This link carries a palletizing robot's forearm and swings about a horizontal shoulder axis, from 40° back to 85° forward. Take that axis and the robot's middle plane as datum. A reducer holds it from the right only: output face 115 mm out, 245 mm spigot, six M20 screws and a 12 mm clocking pin on a 90 mm radius. The arm shuts in that reducer's grease and needs an outlet for it; a 10 mm pin through the fixed cheek beside it finds its zero, 208 mm up. The elbow axis is 945 mm up. A 176 mm wide hub turns there on a shaft in two flanged bushes, with 85 mm spigots, 120 mm flanges seated 126 mm either side, and six M6 screws on 103 mm.

Fixed pads stop it 3° past each end, 165 mm from the axis going back and 138 mm going forward; the crank and forearm strike pads on its back. Its drive and the forearm's each peak at 7,840 N m. A 15 mm cable bundle must run inside, within a hand's reach. Fifty a year, in a workshop.

A closed box suits the bending and hides the cables, so I cast it in ductile iron round one core; at fifty a year a pattern pays. The core leaves through the open hub and the fork.

Depth follows the moment: 192 mm at the shoulder, 108 mm from 520 mm up, with 14 mm front and rear walls. The top splits into two tines about 30 mm thick, 190 mm apart, which clears the 176 mm hub by 7 mm each side. At the fork's root the arm's own drive gives at most 7,840 × 323/945 = 2,680 N m, or about 25 MPa. The forearm's drive gives more when it presses the forearm on its pads, 371 mm below the elbow: 7,840 × 323/371 = 6,830 N m. Those pads and the forearm's push rod lie about 35 mm left of the middle, so the left tine takes two thirds of that, and of the rod's 52 kN pull: about 95 MPa. Common ductile iron yields at 250 MPa or more, so the fork holds.

Two heels below the hub meet the rear stop, and the front wall meets the forward one. Flat drilled places on the back take four pads. A 76 mm hole at 455 mm lets a hand tie the cables.

Spigot seat and elbow bores are finished on a gantry mill, and the two 85 mm bores are bored in line, because one shaft runs through both.

CAD program (CadQuery, mm):

```python
"""Main arm, drawn lying flat. The origin is on the shoulder axis in the robot's middle plane; X points to the robot's rear, Y up to the elbow, and Z to the right."""

import math
import cadquery as cq

SHOULDER_Z = 742
ARM_L = 945
DRAFT = 1
STOCK = 3  # on cast faces that are machined
LEAD = 0.8  # lead-in chamfers
EDGE = 0.5
REGISTER = 0.08
PIPE = 9.728  # R1/8 and G1/8
PITCH = {6: 1, PIPE: 0.907, 20: 2.5}
TAP_DRILL = {6: 5, PIPE: 8.8, 20: 17.5}
PLUGS = {PIPE: (8, 5)}  # DIN 906: length and key
GREASE_WAY = 8
ZERO_PIN_D = 10
LARGE_OUTER = 85  # 32912
BIG_EYE_R = 66
ELBOW_CAP_D = 120
ELBOW_CAP_PCD = 103
RV_MODULE, RV_SUN, RV_SPUR, RV_COUNT = 1.5, 18, 63, 3  # first stage of an RV reducer
RV320E_CARRIER_D = 245
RV320E_OUTPUT = -82  # along the axis, from the case's seat
OUTPUT_BOLT_R = 90
OUTPUT_RING = (209.3, 5.7)
SQUEEZE, GROOVE = 0.8, 1.35  # depth and width of a groove over its cord
TABLE_Z = 262
DIAMOND_D = 12
DIAMOND_H = 15
CHEEK_X = 197
TOP_LUG = (-260, 688, 26)
J2_RANGE = (-40, 85)
OVERRUN = 3
STOP_PAD = (80, 50, 40)
THIN_PAD = (80, 40, 30)
PAD_SCREW_THREAD = 11
PAD_SCREW_IN = 15
BEAM_BACK = -110
ARM_HEEL_FACE = BEAM_BACK + STOP_PAD[2]
ARM_HEEL = ((ARM_HEEL_FACE, -40), (ARM_HEEL_FACE, -208), (48, -82), (20, -30))
ARM_PADS = ((278, 20), (362, 20), (574, 20), (574, -88))  # on the main arm's back: two for the crank's fork, and two for the forearm's
HUB_R, HUB_BOLTED_R, HUB_FLANGE_R, HUB_FLANGE_FROM, HUB_FACE = 100, 110, 134, 84, 120
ARM_SHANK = ((96, 0), (54, 520), (54, ARM_L))  # half depth, height
ARM_LEFT, ARM_RIGHT, FORK_IN, FORK_OUT = -78, 98, 95, 126
FLARE_FROM, FLARE_TO, FRONT_CROTCH, REAR_CROTCH, ARM_WALL = 400, 545, 575, 622, 14
HUB_ROOM, HUB_ROOM_TO, HUB_MOUTH = (-30, 48), 150, (110, -30)  # the cables' way in
HUB_DISH = (72, 28)  # it thins the hub's free cheek, so that this casts sound
HAND_HOLE_D, HAND_HOLE_Y, HAND_RIM_D, HAND_RIM_H = 76, 455, 90, 8
TIE_BAR_D = 8
ARM_TIES = ((14, 170), (14, 380))
ARM_EARTH = (470, 80)
HUB_OUTLET_DEG, HUB_OUTLET_X = 210, 100


def polar(r, deg, about=(0, 0)):
    return about[0] + r * math.cos(math.radians(deg)), about[1] + r * math.sin(math.radians(deg))


def circle_of(d, count, first=0.0, about=(0, 0)):
    return [polar(d / 2, first + 360 * k / count, about) for k in range(count)]


SPUR_RADIUS = RV_MODULE * (RV_SUN + RV_SPUR) / 2
SPUR_PLACES = [90 + 360 * k / RV_COUNT for k in range(RV_COUNT)]
OUTPUT_X = CHEEK_X + RV320E_OUTPUT
OUTPUT_BOLTS = [polar(OUTPUT_BOLT_R, a + 60 + da) for a in SPUR_PLACES for da in (-13, 13)]
OUTPUT_DOWEL = (0, OUTPUT_BOLT_R)
UP = (0, 0, 1)
DOWN = (0, 0, -1)


def top(points, z):
    return [((x, y, z), DOWN) for x, y in points]


def under(points, z):
    return [((x, y, z), UP) for x, y in points]


def spun(profile):
    """A solid of revolution about Z, from (radius, z) corners."""
    return cq.Workplane("XZ").polyline(profile).close().revolve(360, (0, 0, 0), (0, 1, 0))


def hole_tools(d, depth, mouth, spots):
    """Cutters for holes with this mouth and a drill point, at each place and way into the metal."""
    tool = spun([(0, 0), *mouth, (d / 2, depth), (0, depth + 0.3 * d)]).val()
    return [tool.moved(cq.Location(cq.Plane(at, normal=along))) for at, along in spots]


def drilled(d, depth, spots):
    return hole_tools(d, depth, [(d / 2, 0)], spots)


def reamed(d, depth, spots):
    return hole_tools(d, depth, [(d / 2 + LEAD, 0), (d / 2, LEAD)], spots)


def tapped(m, thread, spots, depth=None):
    mouth = [(m / 2, 0), (m / 2, thread), (TAP_DRILL[m] / 2, thread)]
    return hole_tools(TAP_DRILL[m], depth or thread + 3 * PITCH[m], mouth, spots)


def grease_outlet(pipe, rim, inner, deg, z):
    """A radial passage from the radius rim in to the radius inner, tapped for its plug."""
    spot = ((*polar(rim, deg), z), (*polar(-1, deg), 0))
    return tapped(pipe, PLUGS[pipe][0] + 4, [spot], round(rim - inner + 1))


def seat(d, mouth, floor):
    """A bore with a lead-in at its mouth."""
    return spun([(0, mouth), (d / 2 + LEAD, mouth), (d / 2, mouth - LEAD), (d / 2, floor), (0, floor)])


def face_groove(ring, z):
    """An O-ring's groove, down from a face."""
    d, w, depth = ring[0] + ring[1], round(GROOVE * ring[1], 1), round(SQUEEZE * ring[1], 1)
    return spun([((d - w) / 2, z), ((d + w) / 2, z), ((d + w) / 2, z - depth), ((d - w) / 2, z - depth)])


def cast_boss(r, root, end):
    """A drafted round boss, of radius r at its end."""
    return spun([(0, root), (r + abs(end - root) * math.tan(math.radians(2 * DRAFT)), root), (r, end), (0, end)])


def outline(points, blend, corners=None):
    """A sketch of a polygon, with its corners blended."""
    return cq.Sketch().polygon([*points, points[0]]).vertices(corners).fillet(blend).reset()


def across(sketch):
    """A link's outline seen from the rear, as (Y, Z), drawn right through it."""
    return cq.Workplane("YZ", origin=(-200, 0, 0)).placeSketch(sketch).extrude(400)


def tie_holes(points, z0, z1):
    return drilled(TIE_BAR_D + 0.1, 52, top(points, z1) + under(points, z0))


def arm_half(y):
    """Half the main arm's depth at this height."""
    (root, _), (neck, neck_y), _ = ARM_SHANK
    return root + (neck - root) * min(y / neck_y, 1)


def arm_back(y, z, steps=(0,)):
    """Points on the drafted rear wall of the main arm, at these steps up the arm, each with the way into the metal."""
    along, lean = cq.Vector(arm_half(y + 1) - arm_half(y), 1, 0).normalized(), math.tan(math.radians(DRAFT))
    out = cq.Vector(along.y, -along.x, 0)
    at = cq.Vector(arm_half(y), y, z) - out * (abs(z) * lean)
    into = (out + cq.Vector(0, 0, math.copysign(lean, z))) * -1
    return [((at + along * step).toTuple(), into.toTuple()) for step in steps]


ARM_ZERO = (0, TOP_LUG[1] - (SHOULDER_Z - TABLE_Z))
ELBOW = (0, ARM_L, 0)
ARM_CLAMPS = ((0, ARM_L - 110),)


def arm_shank():
    """The drafted shank with its two round ends, before its sides are cut."""
    (root, _), (neck, neck_y), _ = ARM_SHANK
    blend, waist, eye_r = 50, 200, BIG_EYE_R + 1
    slope = cq.Vector(neck - root, neck_y, 0).normalized()
    out = cq.Vector(slope.y, -slope.x, 0)

    # where the blends touch the hub, the flanks and the elbow's eye, on the right
    reach = root * out.x + blend
    centre = out * reach + slope * math.sqrt((HUB_R + blend) ** 2 - reach**2)
    hub, foot = centre * (HUB_R / (HUB_R + blend)), centre - out * blend
    bend = waist * math.tan(math.atan((root - neck) / neck_y) / 2)
    waist_low, waist_high = cq.Vector(neck, neck_y, 0) - slope * bend, cq.Vector(neck, neck_y + bend, 0)
    drop = math.sqrt((eye_r + blend) ** 2 - (neck + blend) ** 2)
    throat = cq.Vector(neck, ARM_L - drop, 0)
    eye = cq.Vector(*ELBOW) + cq.Vector(neck + blend, -drop, 0) * (eye_r / (eye_r + blend))

    right = [(p.x, p.y) for p in (hub, foot, waist_low, waist_high, throat, eye)]
    left = [(-x, y) for x, y in right]
    return (
        cq.Workplane("XY")
        .moveTo(*right[1])
        .lineTo(*right[2])
        .tangentArcPoint(right[3], relative=False)
        .lineTo(*right[4])
        .tangentArcPoint(right[5], relative=False)
        .tangentArcPoint(left[5], relative=False)
        .tangentArcPoint(left[4], relative=False)
        .lineTo(*left[3])
        .tangentArcPoint(left[2], relative=False)
        .lineTo(*left[1])
        .tangentArcPoint(left[0], relative=False)
        .tangentArcPoint(right[0], relative=False)
        .tangentArcPoint(right[1], relative=False)
        .close()
        .extrude(FORK_OUT + 5, taper=DRAFT)
        .mirror("XY", union=True)
    )


def arm_heel(inner, outer):
    """Half of the stop lug, drafted from inner to outer."""
    heel = (
        cq.Workplane("XY")
        .placeSketch(outline(ARM_HEEL, 4))
        .extrude(abs(outer - inner), taper=DRAFT)
        .faces(">Z")
        .edges()
        .fillet(2)
    )
    if outer < inner:
        heel = heel.mirror("XY")
    return heel.translate((0, 0, inner)).rotate((0, 0, 0), (0, 0, 1), OVERRUN - J2_RANGE[0])


def elbow_boss():
    """The elbow's right boss, machined to the fork's width and with its rim broken."""
    r, root, lean = ELBOW_CAP_D / 2 + 1, FORK_OUT - 9, math.tan(math.radians(2 * DRAFT))
    drop = EDGE / (1 - lean)
    return spun([
        (0, root),
        (r + (FORK_OUT + STOCK - root) * lean, root),
        (r + (STOCK + drop) * lean, FORK_OUT - drop),
        (r + STOCK * lean - EDGE, FORK_OUT),
        (0, FORK_OUT),
    ]).translate(ELBOW)


def main_arm_body():
    low, high, out = -2 * HUB_R, ARM_L + 2 * HUB_R, FORK_OUT - 1
    sides = [(low, ARM_LEFT), (FLARE_FROM, ARM_LEFT), (FLARE_TO, -out), (high, -out),
             (high, out), (FLARE_TO, out), (FLARE_FROM, ARM_RIGHT), (low, ARM_RIGHT)]
    body = arm_shank().intersect(across(outline(sides, 80)))
    # the edges where the sides meet the drafted rim
    body = body.faces().filter(lambda f: abs(f.normalAt().z) > 0.2).edges("not |X").fillet(5)
    hand_rim = cq.Workplane("YZ").center(HAND_HOLE_Y, 0).circle(HAND_RIM_D / 2).extrude(arm_half(HAND_HOLE_Y) + HAND_RIM_H)
    body = (
        body.union(hand_rim)
        .union(cast_boss(HUB_FLANGE_R - 1, HUB_FLANGE_FROM, HUB_FACE))
        .union(cast_boss(HUB_BOLTED_R, HUB_FLANGE_FROM, HUB_ROOM[1]))
    )
    for inner, outer in zip(HUB_ROOM, (ARM_LEFT + 1, ARM_RIGHT - 1)):
        body = body.union(arm_heel(inner, outer))
    boss = elbow_boss()
    return (
        body.cut(cast_boss(HUB_DISH[0], ARM_LEFT, ARM_LEFT + HUB_DISH[1]))
        .union(boss)
        .union(boss.mirror("XY"))
    )


def main_arm_room():
    """The cable way from the open hub to the fork."""
    (root, _), (_, neck_y), _ = ARM_SHANK
    wall = lambda side, *heights: [(side * (arm_half(y) - ARM_WALL), y) for y in heights]
    low, high, wide = -HUB_BOLTED_R - 45, ARM_L + BIG_EYE_R + 45, HUB_BOLTED_R + 45
    front, rear = HUB_MOUTH
    side = [(wide, low), (wide, rear), *wall(1, rear, neck_y, REAR_CROTCH), (root + 15, REAR_CROTCH), (root + 15, high),
            (-root - 15, high), (-root - 15, FRONT_CROTCH), *wall(-1, FRONT_CROTCH, neck_y, front), (-wide, front), (-wide, low)]
    left, right = ARM_LEFT + ARM_WALL + 2, ARM_RIGHT - ARM_WALL - 2
    plan = [(low - 50, HUB_ROOM[0]), (HUB_ROOM_TO - 80, HUB_ROOM[0]), (HUB_ROOM_TO, left), (FLARE_FROM, left), (FLARE_TO + 40, -FORK_IN), (high + 50, -FORK_IN), (high + 50, FORK_IN), (FLARE_TO + 40, FORK_IN), (FLARE_FROM, right), (HUB_ROOM_TO, HUB_ROOM[1]), (low - 50, HUB_ROOM[1])]
    # the slight bends at the neck stay sharp
    neck = cq.selectors.BoxSelector((-root, neck_y - 1, -1), (root, neck_y + 1, 1))
    hand_hole = cq.Workplane("YZ").center(HAND_HOLE_Y, 0).circle(HAND_HOLE_D / 2).extrude(root + 15)
    return (
        cq.Workplane("XY")
        .placeSketch(outline(side, 6, -neck))
        .extrude(FORK_OUT, taper=DRAFT)
        .mirror("XY", union=True)
        .intersect(across(cq.Sketch().polygon([*plan, plan[0]])))
        .union(hand_hole)
    )


def arm_holes():
    pad_step = THIN_PAD[0] / 2 - PAD_SCREW_IN
    pad_spots = [spot for y, z in ARM_PADS for spot in arm_back(y, z, (pad_step, -pad_step))]
    cap_points = circle_of(ELBOW_CAP_PCD, 6, 0, ELBOW)
    return [
        *tie_holes(ARM_TIES, ARM_LEFT, ARM_RIGHT),
        *tie_holes(ARM_CLAMPS, -FORK_OUT, FORK_OUT),
        *tapped(20, 32, top(OUTPUT_BOLTS, OUTPUT_X)),
        # in the hub's face on its reducer: the clocking pin's hole, and the way out for the grease
        *reamed(DIAMOND_D, DIAMOND_H + 1, top([OUTPUT_DOWEL], OUTPUT_X)),
        *grease_outlet(PIPE, HUB_FLANGE_R, SPUR_RADIUS, HUB_OUTLET_DEG, HUB_OUTLET_X),
        *drilled(GREASE_WAY, OUTPUT_X - HUB_OUTLET_X, top([polar(SPUR_RADIUS, HUB_OUTLET_DEG)], OUTPUT_X)),
        *reamed(ZERO_PIN_D, 14, top([ARM_ZERO], ARM_RIGHT)),
        *tapped(6, ARM_WALL + 3, arm_back(*ARM_EARTH)),
        *tapped(6, PAD_SCREW_THREAD + 2, pad_spots),
        *tapped(6, 14, top(cap_points, FORK_OUT) + under(cap_points, -FORK_OUT)),
    ]


def make_main_arm():
    bearing_seat = seat(LARGE_OUTER, FORK_OUT, FORK_IN - 2).translate(ELBOW)
    return (
        main_arm_body()
        .cut(main_arm_room())
        .cut(seat(RV320E_CARRIER_D + REGISTER, HUB_FACE, OUTPUT_X))
        .cut(face_groove(OUTPUT_RING, OUTPUT_X))
        .cut(bearing_seat)
        .cut(bearing_seat.mirror("XY"))
        .cut(cq.Workplane("XY").newObject(arm_holes()))
    )


result = make_main_arm()
```
